A 0.26 kg radar hangs on a sheet-metal tab at the tail of a drone, and the tab's lower end swings. Two struts, one each side, should tie it to the frame. That makes 1,000 a year.

Datum: the radar's lower M4 screw, at the tab's forward face, which is upright. The frame offers a screw point 85 mm forward of it and 109 mm up, in the same upright plane. The face there looks rearward and leans 8.5 degrees, with its top forward. It takes a 4.2 mm thread-forming screw.

The rotors shake the airframe at up to 46.7 Hz. In a 10 g landing each strut sees about 13 N along its length, as push or pull. It is exposed to rain and spray.

The strut only has to be stiff along its length, so a narrow strip with a foot at each end will do. I cut it by laser from 2 mm 5052-H32 sheet, 14 mm wide, and bend it twice. The alloy bends without cracking and stands the wet.

The two mounting faces aren't parallel, so the bends differ: about 42 degrees at the radar and 33 degrees at the frame. Each foot then lies flat on its face. The feet are 16 mm long before the bend, with one 4.5 mm hole each, which passes either screw.

The straight run between the bends is 122 mm. As a column with free ends it buckles at about pi2 x 70,000 x 9.3 / 122^2 = 430 N, far above the 13 N of a hard landing. That leaves the thickness to stiffness and handling, not strength.

The part in CadQuery (millimetres):

```python
"""Radar strut. Holds the foot of the radar's tab. Here y points up and z forward, and the datum lies at (0, 464, -392)."""

import cadquery as cq

CLEAR = {3: 3.4, 4: 4.5, 5: 5.5, 6: 6.6, 8: 9}  # clearance holes of metric screws
FRAME_Z, FRAME_PITCH = 549, 8.5
RAIL_W = 35
BEAM_Y = 290
RAIL_END = BEAM_Y + RAIL_W / 2
STAY_W = 14
STAY_SCREW = (-375, 22)
STRUT_Z = 464
TRAY_T = 2
RADAR_Y = (394, 424)
TRAY_R = 2.5
UP = (0, 0, 1)

FRAME = cq.Location((0, 0, FRAME_Z), (1, 0, 0), FRAME_PITCH)


def on(place, *point):
    """A point of a place, in the coordinates that the place stands in."""
    return (place * cq.Location(point)).toTuple()[0]


def way(place, *direction):
    return (cq.Vector(on(place, *direction)) - cq.Vector(on(place, 0, 0, 0))).toTuple()


STRUT = cq.Location((0, 0, 0), (1, 0, 0), 90)  # it lies on its foot
STRUT_PATH = [
    on(STRUT.inverse, *p)[1:]
    for p in (
        *((0, RADAR_Y[0] - TRAY_T, STRUT_Z + z) for z in (-7, 9)),
        *(on(FRAME, 0, RAIL_END + TRAY_T, z - STAY_SCREW[1]) for z in (-9, 7)),
    )
]
STRUT_HOLES = [
    ((0, STRUT_Z, STRUT_PATH[0][1]), UP, CLEAR[4], TRAY_T),
    (
        on(STRUT.inverse * FRAME, 0, RAIL_END + TRAY_T, -STAY_SCREW[1]),
        way(STRUT.inverse * FRAME, 0, -1, 0),
        CLEAR[4],
        TRAY_T,
    ),
]


def bends(*points):
    """Selects the two edges across the sheet at points (y, z)."""
    a, b = (cq.selectors.NearestToPointSelector((0, *p)) for p in points)
    return a + b


def folded(path, half):
    """Sheet bent up and then down again along a path (y, z) of its underside."""
    way_ = [(cq.Vector(*b) - cq.Vector(*a)).normalized() for a, b in zip(path, path[1:])]
    normals = [cq.Vector(-w.y, w.x) for w in way_]
    top = [
        (cq.Vector(*p) + (m + n) * (TRAY_T / (1 + m.dot(n)))).toTuple()[:2]
        for p, m, n in zip(path, normals[:1] + normals, normals + normals[-1:])
    ]
    return (
        cq.Workplane("YZ")
        .polyline([*path, *top[::-1]])
        .close()
        .extrude(half, both=True)
        .edges(bends(top[1], path[2]))
        .fillet(TRAY_R)
        .edges(bends(path[1], top[2]))
        .fillet(TRAY_R + TRAY_T)
    )


strut = folded(STRUT_PATH, STAY_W / 2)
for entry, along, d, depth in STRUT_HOLES:
    plane = cq.Plane(origin=entry, xDir=(1, 0, 0), normal=along)
    strut = strut.cut(cq.Workplane(plane).circle(d / 2).extrude(depth))

result = strut
```
